An aircraft's undercarriage leg is a springy 7075 strip, 20 wide and 3 thick. Its middle runs straight at 45° between two bends. We want that stretch stiffened from below by a separate piece that can be replaced.

The straight is 104 long on its underside. From its middle, three 3.4 mm holes for M3 screws lie on the centreline at −32, 0 and +32. Both bends curve towards the side where your piece lies, with an inside radius of 18.

In a hard landing the leg carries 4.9 N m at the upper hole and 3.5 N m at the middle one. The screws only clamp; there is no glue. Wet grass and stones are normal. Each aircraft has two legs, so four pieces a year.

The piece works as a second leaf under the spring. It is a flat strip of 6061-T6, 1.5 thick, laser-cut and tumbled so that its edges do not score the leg.

A loose leaf shares the load by the cube of its thickness. It adds 1.5³ / 3³, an eighth of the leg's stiffness, and more where the screws' grip stops it sliding. At the upper hole it carries about a ninth of 4.9 N m. Over a net section of 16.6 × 1.5² / 6 = 6.2 mm³ that is 87 MPa, well under the 275 that 6061 bears.

It is 96 long, which leaves 4 at each end before the bends, so it never rides up on a curve. It has the leg's width of 20, and corners of radius 2. The three holes are 3.4, to match the leg's.

The model, in FreeCAD:

```python
"""Doubler."""

import FreeCAD as App
import Part
from FreeCAD import Vector

DOUBLER_THICK = 1.5
M3_HOLE = 3.4
LEG_WIDTH = 20
DOUBLER, DOUBLER_PITCH = 96, 32


def holes(d, places):
    return [Part.makeCylinder(d / 2, DOUBLER_THICK, Vector(x, y, 0)) for x, y in places]


DOUBLER_SCREWS = [(k * DOUBLER_PITCH, 0) for k in (-1, 0, 1)]

plate = Part.makeBox(DOUBLER, LEG_WIDTH, DOUBLER_THICK, Vector(-DOUBLER / 2, -LEG_WIDTH / 2, 0))
corners = [
    e for e in plate.Edges
    if abs(e.Vertexes[0].X - e.Vertexes[1].X) < 1e-6
    and abs(e.Vertexes[0].Y - e.Vertexes[1].Y) < 1e-6
]
plate = plate.makeFillet(2, corners)

result = plate.cut(holes(M3_HOLE, DOUBLER_SCREWS))
Part.show(result)
```
